A piston rod runs below the jaw of a pneumatic gripper, and this piece joins the two, whose ends lie in one plane. From the rod's axis in that plane, the jaw's end face reaches from 27 to 51 mm up, with M6 threads at 33.5 and 45 mm that begin 9 mm deep, and two 3.02 mm holes 10 mm apart at 39.25 mm, 6 mm deep; the 14 mm rod has an M6 thread and a 9.6 mm spigot, 1.5 mm long. At 8 bar the rod pushes it away from the jaw with 1005 N, and the joint may not open; it travels 40 mm in a dusty slot 16.475 mm wide at its narrowest, whose floor lies 8.5 mm below the axis and whose lower corners at the blind end, where the piece stands with the jaw open, are rounded to 8.24 mm radius about that axis, with 14 mm free behind the plane at mid-slot, and 1600 are needed a year.

The rod's push bends the piece like a lever. At the lower jaw screw the moment is 1005 N × 33.5 mm = 34 N m, and the drilled section there, 16 by 12 mm outside, sees at most about 220 MPa. Quenched and tempered 42CrMo4 takes that without further hardening, so I mill it from bar as sold and nickel-plate it against rust.

The faces for jaw and rod are one plane, cut in one set-up with the dowel holes. Pressed dowels keep the plate upright, and its 16 mm width then clears the slot by about 0.24 mm a side. The lower end is round, with 8 mm radius.

Three counterbores 6 mm deep sink the M6 heads, so nothing stands out behind. Between the two upper ones a web of 1.1 mm remains. The rod's seat is 10 mm wide for a 9.6 mm spigot, so the rod can find its own line before its screw is tightened.

The part in build123d (millimetres):

```python
"""Driver. Origin: the rod's axis in the face that meets jaw and rod. X runs toward the jaw, the body lies below Z = 0."""

from build123d import *

LEAD_IN, EDGE_BREAK = 0.3, 0.2
AXIS_Z = 29
JAW_TOP = 80
JAW_EDGE = 0.4
HEAD_H = 6
CLEAR_D, CBORE_D = 6.6, 10.4
DRIVER_W, DRIVER_T, UPPER_SCREW_Z = 16, 12, 74
LOWER_SCREW_Z = 62.5  # leaves 3.2 of wall over the jaw's sole, and a web of 1.1 between the heads' counterbores
DOWEL_D = 3
DOWEL_PITCH = 10
DOWEL_DEPTH = 6
DOWEL_Z, DOWELS_Y = (UPPER_SCREW_Z + LOWER_SCREW_Z) / 2, (-DOWEL_PITCH / 2, DOWEL_PITCH / 2)
SPIGOT_D = 10
DRIVER_SPIGOT_L = 1.5
SPIGOT_GAP = 0.5


def half_section(*points, on=Plane.XY):
    """A sketch of (radius, height) points, to be revolved about the normal of a plane."""
    with BuildSketch(Plane(on.origin, x_dir=on.x_dir, z_dir=-on.y_dir)) as sketch:
        with BuildLine():
            Polyline(*points, close=True)
        make_face()
    return sketch.sketch


def normal(plane):
    return Axis(plane.origin, plane.z_dir)


def seat(face, d, depth, lead=LEAD_IN):
    """Half section of a flat-bottomed seat below a face, with its lead-in."""
    return half_section((0, 0), (d / 2 + lead, 0), (d / 2, -lead), (d / 2, -depth), (0, -depth), on=face)


holes = [(z - AXIS_Z, 0) for z in (AXIS_Z, LOWER_SCREW_Z, UPPER_SCREW_Z)]
with BuildPart() as driver:
    with BuildSketch():
        Rectangle(JAW_TOP - AXIS_Z, DRIVER_W, align=(Align.MIN, Align.CENTER))
        fillet(vertices().group_by(Axis.X)[-1], JAW_EDGE)
        Circle(DRIVER_W / 2)
    extrude(amount=-DRIVER_T)
    for y in DOWELS_Y:
        face = Plane((DOWEL_Z - AXIS_Z, y, 0))
        revolve(seat(face, DOWEL_D, DOWEL_DEPTH), normal(face), mode=Mode.SUBTRACT)
    revolve(seat(Plane.XY, SPIGOT_D, DRIVER_SPIGOT_L + SPIGOT_GAP), Axis.Z, mode=Mode.SUBTRACT)
    with Locations(Plane((0, 0, -DRIVER_T), x_dir=(1, 0, 0), z_dir=(0, 0, -1))), Locations(*holes):
        CounterBoreHole(CLEAR_D / 2, CBORE_D / 2, HEAD_H)
    chamfer(edges().group_by(Axis.Z)[0], EDGE_BREAK)

result = driver.part
```
